This cap closes the far end of a gantry's left side profile and anchors the belt's tensioner. Positions are (outward, up) in mm from the middle of the profile's underside; the profile with its cover is 42 wide and 49 high, and its top falls 3 mm toward the outer edge.

The profile's end has M4 threads at (-14.8, 4.8), (14.8, 4.8) and (16.6, 42.7), and holes for 3 mm dowels at (±7, 4). A 2.5 mm pin at (-17.5, 46.4) carries the cover. A stop pin with a 2.02 mm shank, 6 mm long, and a 4 mm shoulder sits at (-18, 25) and takes 165 N. The tension fork, 19.9 x 26.5 mm with 3.5 mm corners, is centred at (0, 31.5). It enters 12 mm, needs 2 mm more to tighten, and has an M4 thread at (0, 35.2). The belt pulls it out with up to 170 N. Indoor use; 800 a year.

The fork sets the thickness. It needs 14 mm of depth, and a floor behind it must carry the tension screw, so the cap is 20 mm long. I mill it from 6061 bar in two clampings, one from each end face, and anodise it.

The pocket is 20 x 26.6 mm, which guides the fork with 0.1 mm of play. Its 3.2 mm corners suit a cutter and clear the fork's 3.5 mm ones. The tension screw's head sits 4 mm deep, on 2 mm of floor: 170 N over a 7 mm ring of that wall is 4 MPa in shear. Two M3 threads beside it, 6 mm long, take set screws that lock the fork. They push it against the tension screw, so their thrust loads the same floor: at 0.5 N m each gives about 0.83 kN, which with the belt makes 1.8 kN and 42 MPa. 6061-T6 yields in shear at about 160 MPa, so the floor holds.

The stop pin's hole is reamed to 2 mm and leaves 2 mm of wall to the inner face. The cap's face takes the push under the pin's shoulder. The three fixing screws are sunk too. The upper one leaves only 0.7 mm beside its head, which is the thinnest wall here.

The model, in FreeCAD:

```python
"""End cap left."""

import math
import FreeCAD as App
import Part
from FreeCAD import Vector

SIDE_W, SIDE_H = 42, 49
HALF = SIDE_W / 2
CROWN_U, CROWN_DROP = 5, 3  # the sides' tops fall outward in an arc
EDGE, EDGE_R, LEAD = 0.3, 0.5, 0.3  # broken edges, rounded long edges, lead-in of holes
CLEAR = {3: 3.4, 4: 4.5}
HEAD_BORE = {3: 6, 4: 7.4}
DRILL_ANGLE = 140
REAM_STOCK = 0.2
REAM_RUN_OUT = 0.6
PIN_PRESS = 0.02
BELT_H = 35.2
CAP_L = 20
BEAD = (16.6, 42.7)
END_SCREWS = [(-14.8, 4.8), (14.8, 4.8), BEAD]
END_HEAD = 4
END_DOWELS = [(-7, 4), (7, 4)]
DOWEL_D = 3
DOWEL_L = 10
COVER_PIN = (-17.5, 46.4)
COVER_PIN_D = 2.5
COVER_PIN_IN = 4
STOP_H = 25
FAR_STOP_U = -18
STOP_SHANK_D, STOP_SHANK_L, STOP_SHANK_ROOM = 2, 6, 0.5  # the far pins' shanks lie 1.5 d from the caps' inner faces, and end clear of their holes' floors
POCKET_W, POCKET_T, POCKET_H, POCKET_DEPTH, POCKET_R = 20, 26.6, 31.5, 14, 3.2  # the fork passes over the rail's end
LOCK_U = 7.2


def bore(p, into, *steps, lead=LEAD, point=False):
    """A hole from p along into, in (diameter, depth) steps, with a lead-in and, if drilled blind, the drill's point."""
    mouth, (last, bottom) = steps[0][0], steps[-1]
    parts, top = [], lead
    if lead:
        parts.append(Part.makeCone(mouth / 2 + lead, mouth / 2, lead, p, into))
    for d, depth in steps:
        parts.append(Part.makeCylinder(d / 2, depth - top, p + into * top, into))
        top = depth
    if point:
        parts.append(Part.makeCone(last / 2, 0, drill_point(last), p + into * bottom, into))
    return parts


def reamed(p, into, d, depth):
    return bore(p, into, (d, depth), (pilot(d), depth + REAM_RUN_OUT), point=True)


def drill_point(d):
    return d / 2 / math.tan(math.radians(DRILL_ANGLE / 2))


def pilot(d):
    """The drill that goes before a reamer."""
    return round(2 * d) / 2 - REAM_STOCK


def crowned(low, top=SIDE_H):
    """The sides' outline in (u, h): flat on top, and falling outward in an arc."""
    run = HALF - CROWN_U
    radius = (run**2 + CROWN_DROP**2) / (2 * CROWN_DROP)
    half_angle = math.atan(CROWN_DROP / run)
    start = Vector(0, CROWN_U, top)
    middle = start + Vector(0, radius * math.sin(half_angle), -radius * (1 - math.cos(half_angle)))
    end = Vector(0, HALF, top - CROWN_DROP)
    lines = Part.makePolygon([end, Vector(0, HALF, low), Vector(0, -HALF, low), Vector(0, -HALF, top), start])
    arc = Part.Arc(start, middle, end).toShape()
    return Part.Face(Part.Wire(lines.Edges + [arc]))


def along_x(shape):
    return [e for e in shape.Edges if e.BoundBox.XLength > 1]


cap = crowned(0).extrude(Vector(CAP_L, 0, 0))
cap = cap.makeFillet(EDGE_R, [e for e in along_x(cap) if abs(e.CenterOfMass.y) > HALF - 1])
cap = cap.makeChamfer(EDGE, [e for e in cap.Edges if e.BoundBox.XLength < 0.01])

# Toward the profile: the fork's pocket, stop pin, cover pin and dowels
pocket = Part.makeBox(POCKET_DEPTH, POCKET_W, POCKET_T, Vector(0, -POCKET_W / 2, POCKET_H - POCKET_T / 2))
pocket = pocket.makeFillet(POCKET_R, along_x(pocket))
cap = cap.cut(pocket)
rim = [
    e for e in cap.Edges
    if e.BoundBox.XMax < 0.01 and e.BoundBox.YMin > -POCKET_W / 2 - 1 and e.BoundBox.YMax < POCKET_W / 2 + 1
]
cap = cap.makeChamfer(LEAD, rim)

inward = Vector(1, 0, 0)
holes = reamed(Vector(0, FAR_STOP_U, STOP_H), inward, STOP_SHANK_D, STOP_SHANK_L + STOP_SHANK_ROOM)
holes += reamed(Vector(0, *COVER_PIN), inward, COVER_PIN_D - PIN_PRESS, COVER_PIN_IN)
for u, h in END_DOWELS:
    holes += reamed(Vector(0, u, h), inward, DOWEL_D - PIN_PRESS, DOWEL_L / 2)

# End face: fixing screws, the tension screw and its two lock screws
inward = Vector(-1, 0, 0)
for u, h in END_SCREWS + [(0, BELT_H)]:
    holes += bore(Vector(CAP_L, u, h), inward, (HEAD_BORE[4], END_HEAD), (CLEAR[4], CAP_L), lead=0)
for u in (-LOCK_U, LOCK_U):
    holes += bore(Vector(CAP_L, u, BELT_H), inward, (3, CAP_L - POCKET_DEPTH))

result = cap.cut(holes)
Part.show(result)
```
